Users step a desk fan through its speeds by pressing this cap, which passes a finger's push to a small tactile switch. Heights are from the top of the switch's 1.8 mm plunger at rest. The plunger needs 2 N and travels 0.25 mm. The cap works in an 8.8 mm round hole in the housing, whose collar ends 1.2 mm up and whose outer surface lies 4.8 mm up. It goes in from inside before the circuit board is fitted, and must not fall out when the fan hangs upside down. 100,000 a year.

A small ABS moulding is enough for 2 N. The cap is 8.4 mm across at the top and widens slightly downward as draft, so it slides freely in the 8.8 mm hole. It stands 0.2 mm proud of the housing, and a 0.3 mm deep dish marks the place for the finger.

A 10 mm flange, 0.9 mm thick, catches under the collar and keeps the cap in. At rest it lies 0.3 mm below the collar, so tolerances do not preload the switch. A central stem, 1.6 mm across at its tip, rests on the plunger, and the switch's own spring returns the cap.

The cap is hollow round the stem, which leaves a top about 1.3 mm thick under the dish and avoids a thick lump that would sink. It parts under the flange, where the gate mark stays hidden.

The part in CadQuery (millimetres):

```python
"""Button.

z = 0 is the flange's upper face, 0.9 mm above the top of the plunger at rest.
BOARD_Z, COLLAR_Z and BUTTON_TOP are heights from the housing's seam, which lies 14.2 mm below the plunger's top.
"""

import math
import cadquery as cq

BOSS_DRAFT = 1
BOARD_Z = 11.3
BOARD_T = 1
BUTTON_D = 8.4
BUTTON_TOP = 19.2
COLLAR_Z, BUTTON_FLANGE, BUTTON_LIFT = 15.4, 10, 0.3  # the cap rests on its switch and can lift so far
SWITCH_H = 1.9
KEY_FLANGE = 0.9
STEM_D = 1.6


def tan(angle):
    return math.tan(math.radians(angle))


BUTTON_Z = COLLAR_Z - BUTTON_LIFT


def post(d, start, end, draft=BOSS_DRAFT):
    """Drafted round post along z: d across at start, wider toward end."""
    high = abs(end - start)
    cone = cq.Solid.makeCone(
        d / 2,
        d / 2 + high * tan(draft),
        high,
        pnt=cq.Vector(0, 0, start),
        dir=cq.Vector(0, 0, 1 if end > start else -1),
    )
    return cq.Workplane(obj=cone)


top = BUTTON_TOP - BUTTON_Z
result = (
    post(BUTTON_D, top, 0)
    .faces(">Z")
    .edges()
    .fillet(0.5)
    .cut(post(BUTTON_D - 3, top - 0.3, top))
    .union(post(BUTTON_FLANGE, 0, -KEY_FLANGE))
    .cut(post(BUTTON_D - 2.4, top - 1.6, -KEY_FLANGE))
    .union(post(STEM_D, BOARD_Z + BOARD_T + SWITCH_H - BUTTON_Z, top - 1.6))
)
```
